A guide roller keeps a pallet cart centred between its rail webs. It runs between two of these plates, which stand 30 mm apart and carry its pin. Take the roller's axis as datum. The cart's side plate, 10 mm thick steel, has its outer face 48 mm to one side. The rail web passes 35 mm to the other side, and only the roller may touch it. The roller is 66 mm in diameter and its pin 20 mm. Allow 1.7 kN on the roller, across the rail or along it, shared by the two plates. Both holes must line up once the plates are fixed. Yearly need: 1,600.

S355 plate, 8 mm thick, is laser cut and welded to the side plate. A tab 30 mm wide and 8 mm long enters a slot there, which places the fork for welding and ends 2 mm short of the inner face.

The plate is 60 mm wide and ends 29 mm past the roller's axis, with corners of 24 mm radius. The roller's rim, at 33 mm, so stands 4 mm proud of it, and the plate clears the web by 6 mm with the cart centred, and by 4 mm when the roller touches.

A force along the rail bends each plate at 850 N × 48 mm / 4,800 mm³ = 8.5 MPa. Welding pulls the two plates slightly out of line, so their holes are reamed together to 20 mm afterwards. Cut at that size, they would leave nothing to ream. So the laser cuts them at 19 mm, as the model shows them, and the 0.5 mm left all round lets the reamer bring them into line.

The model, in CadQuery:

```python
"""Fork plate."""

import cadquery as cq

SIDE_T = 10
SIDE_X = 385
SIDE_OUT = SIDE_X + SIDE_T
PLATE_T = 8
ROLLER_X = 443
FORK_W = 60
FORK_END = 472
FORK_R = 24
FORK_TAB = 30
B6004 = (20, 42, 12, 27)
REAM = 1  # left in the hole's diameter, to ream both plates together after welding

tab = (
    cq.Workplane("XY", origin=(SIDE_OUT - ROLLER_X - (SIDE_T - 2), 0, 0))
    .box(SIDE_T - 2, FORK_TAB, PLATE_T, centered=(False, True, False))
)

fork = (
    cq.Workplane("XY", origin=(SIDE_OUT - ROLLER_X, 0, 0))
    .box(FORK_END - SIDE_OUT, FORK_W, PLATE_T, centered=(False, True, False))
    .edges("|Z and >X")
    .fillet(FORK_R)
    .union(tab)
    .faces(">Z")
    .workplane(origin=(0, 0, 0))
    .hole(B6004[0] - REAM)
)

result = fork
```
